Design the link between a vertical drive shaft and a 160 mm plastic metering wheel that has to run true 1.5 mm above a deck.

Heights are from the wheel's top face. The wheel has a 40 mm bore, 3 mm deep, and four 3.4 mm holes at radius 25. Screws come up through them into a cone whose feet end at +3. The bearing housing stands up inside the wheel: 22 mm across, top at +15; its screw heads reach -2.6 out to radius 17.8. On the shaft a 10.5 mm spacer ends at +16. Above it the shaft is 7.97 mm round to +24.5, then 5.6 mm square from +25.5 to +31.5, with an M3 thread in its end.

Peak torque is 1.4 N m, and up to 12 N of balls bear down. Damp, dusty air. 40 a year.

The bearings stand inside the wheel, so the hub becomes a bell over them. It is turned from 6061. Running true matters most, so flange face, spigot, seat and pilot bore are all cut in one chucking.

The 58 mm flange is 3 mm thick and lies on the wheel. A 39.5 mm spigot, 2 mm long, enters its bore and stops 0.6 mm above the housing's screw heads. The bell is 25 mm inside, which gives 1.5 mm round the housing, with a 2 mm wall.

The seat rests on the spacer at +16. Above it a reamed 8 mm bore, 10 mm long, centres the hub on the round shaft. A broached 5.7 mm square then takes the torque, so its play doesn't affect the centring. The boss ends at +32, 0.5 mm above the shaft, so a washer and screw on the shaft's end draw the hub onto its seat.

CAD program (CadQuery, mm):

```python
"""Wheel hub. A bell over the bearing housing. Its reamed pilot and its seat, turned in one chucking with the flange, hold the wheel square; the square above them drives it. The wheel's top face, the brief's zero, is at z = 51 here."""

import cadquery as cq

M3_CLEAR = 3.4
LEAD_IN = 0.4
DECK_H = 29
DECK_T = 2.5
TOWER_H = 43
WHEEL_T = 18
WHEEL_GAP = 1.5
WHEEL_BORE = 40
WHEEL_H = DECK_H + DECK_T + WHEEL_GAP
WHEEL_TOP = WHEEL_H + WHEEL_T
WHEEL_SCREW_R = 25
BEARING = (8, 16, 5)
BEARING_SPAN = 16
BEARING_TOP = TOWER_H + BEARING_SPAN + BEARING[2]
SHAFT_D = 8
SHAFT_TO = 82.5
SHAFT_END_D = 7.8
SHAFT_SQUARE = 5.6
HUB_SPACER_L = 3
PILOT_L = 10
BROACH_PLAY = 0.1
HUB_SEAT, HUB_TOP = BEARING_TOP + HUB_SPACER_L, SHAFT_TO + 0.5
HUB_FLANGE, HUB_SPIGOT, HUB_BELL, HUB_BOSS_D, HUB_WALL = (58, 3), (WHEEL_BORE - 0.5, 2), 25, 14, 2


def turned(profile):
    """A body of revolution about z from its (radius, height) corners."""
    return cq.Workplane("XZ").polyline(profile).close().revolve(360, (0, 0, 0), (0, 1, 0))


def square_hole(start, end, play):
    """The seat for a square end of the shaft."""
    side = SHAFT_SQUARE + play
    return cq.Workplane("XY", origin=(0, 0, start)).rect(side, side).extrude(end - start)


def hub_profile():
    """The outside from the spigot up, and the inside from the pilot bore down."""
    spigot, flange, bell, boss = HUB_SPIGOT[0] / 2, HUB_FLANGE[0] / 2, HUB_BELL / 2, HUB_BOSS_D / 2
    foot, deck, crown = WHEEL_TOP - HUB_SPIGOT[1], WHEEL_TOP + HUB_FLANGE[1], HUB_SEAT + HUB_FLANGE[1]
    outside = [(spigot - LEAD_IN, foot), (spigot, foot + LEAD_IN), (spigot, WHEEL_TOP), (flange, WHEEL_TOP), (flange, deck), (bell + HUB_WALL, deck), (bell + HUB_WALL, crown), (boss, crown),
               (boss, HUB_TOP - LEAD_IN), (boss - LEAD_IN, HUB_TOP)]
    return outside, [(SHAFT_D / 2, HUB_SEAT + 0.3), (SHAFT_D / 2 + 0.3, HUB_SEAT), (bell, HUB_SEAT), (bell, foot)]


outside, inside = hub_profile()
pilot_end = HUB_SEAT + PILOT_L
wheel_holes = cq.Workplane("XY").polarArray(WHEEL_SCREW_R, 45, 360, 4).circle(M3_CLEAR / 2).extrude(HUB_TOP)
hub = (
    turned([*outside, (0, HUB_TOP), (0, pilot_end + 0.5), (SHAFT_END_D / 2, pilot_end + 0.5), (SHAFT_END_D / 2, pilot_end), (SHAFT_D / 2, pilot_end), *inside])
    .cut(square_hole(pilot_end, HUB_TOP, BROACH_PLAY))
    .cut(wheel_holes)
)

result = hub
```
